Three joints of a robot arm are each driven by the same 100 W motor and a toothed belt. One common piece should mount the motor at all three places and allow the belt to be tensioned.

With the motor's axis as origin and x along the belt:

- The motor has a 40 mm square flange, a 30 mm pilot 2.5 mm high, and four M3 through holes on a 46 mm circle, on the diagonals. Screws enter from the motor's side.
- Each casting offers two M4 tapped holes, at (15, 29) and (-15, -29) mm.
- Tensioning needs 1 mm or more of travel each way along x.
- In two places the piece lies in a pocket of 50 x 73 mm, x first, and has to travel within it.
- Belt load on the shaft: up to about 120 N.
- 1,200 pieces a year.

One plate for three places has to suit every casting, and the two screws on a diagonal help: turned by half a turn, the plate is the same again, so it cannot be fitted the wrong way round.

It is laser cut from S235, 44 x 70 x 3 mm. With 1.5 mm of travel each way it sweeps 47 mm of the 50 mm pocket. The slots are 4.5 mm wide, with 3 mm between end centres.

Two M4 screws are enough. At a modest 2 kN each and a friction of 0.15 they hold 600 N, against 120 N from the belt.

The motor's screws come from behind, so the plate is tapped M3. Its 3 mm thickness gives one diameter of thread and takes up the 2.5 mm pilot. After tapping it is zinc plated. The pilot hole is 0.2 mm oversize, so the motor still drops in.

CAD program (FreeCAD, mm):

```python
"""Small motor plate."""

import math

import FreeCAD as App
import Part
from FreeCAD import Vector

CLEAR = {3: 3.4, 4: 4.5, 5: 5.5, 6: 6.6, 8: 9, 10: 11, 12: 13.5}  # ISO 273 medium
PLATE_SLOTS, PLATE_T = [(15, 29), (-15, -29)], 3  # small motor plate

SMALL = {"square": 40, "pilot": 30, "pcd": 46, "screw": 3}


def make_slot(x, y, spacing, width, thickness):
    a, r = spacing / 2, width / 2
    p1, p2 = Vector(x - a, y - r, 0), Vector(x + a, y - r, 0)
    p3, p4 = Vector(x + a, y + r, 0), Vector(x - a, y + r, 0)
    wire = Part.Wire([
        Part.LineSegment(p1, p2).toShape(),
        Part.Arc(p2, Vector(x + a + r, y, 0), p3).toShape(),
        Part.LineSegment(p3, p4).toShape(),
        Part.Arc(p4, Vector(x - a - r, y, 0), p1).toShape(),
    ])
    return Part.Face(wire).extrude(Vector(0, 0, thickness))


def motor_plate(motor, reach, width, slots, thickness):
    """The slots let the motor slide along x, to tension its belt."""
    plate = Part.makeBox(reach[1] - reach[0], width, thickness, Vector(reach[0], -width / 2, 0))
    corners = [
        e for e in plate.Edges
        if e.BoundBox.ZLength > thickness / 2
    ]
    plate = plate.makeFillet(motor["square"] / 8, corners)

    holes = [Part.makeCylinder(motor["pilot"] / 2 + 0.1, thickness)]
    for i in range(4):
        angle = math.radians(45 + 90 * i)
        center = Vector(math.cos(angle), math.sin(angle), 0) * (motor["pcd"] / 2)
        holes.append(Part.makeCylinder(motor["screw"] / 2, thickness, center))
    for x, y in slots:
        holes.append(make_slot(x, y, 3, CLEAR[4], thickness))
    return plate.cut(holes)


result = motor_plate(SMALL, (-22, 22), 70, PLATE_SLOTS, PLATE_T)
Part.show(result)
```
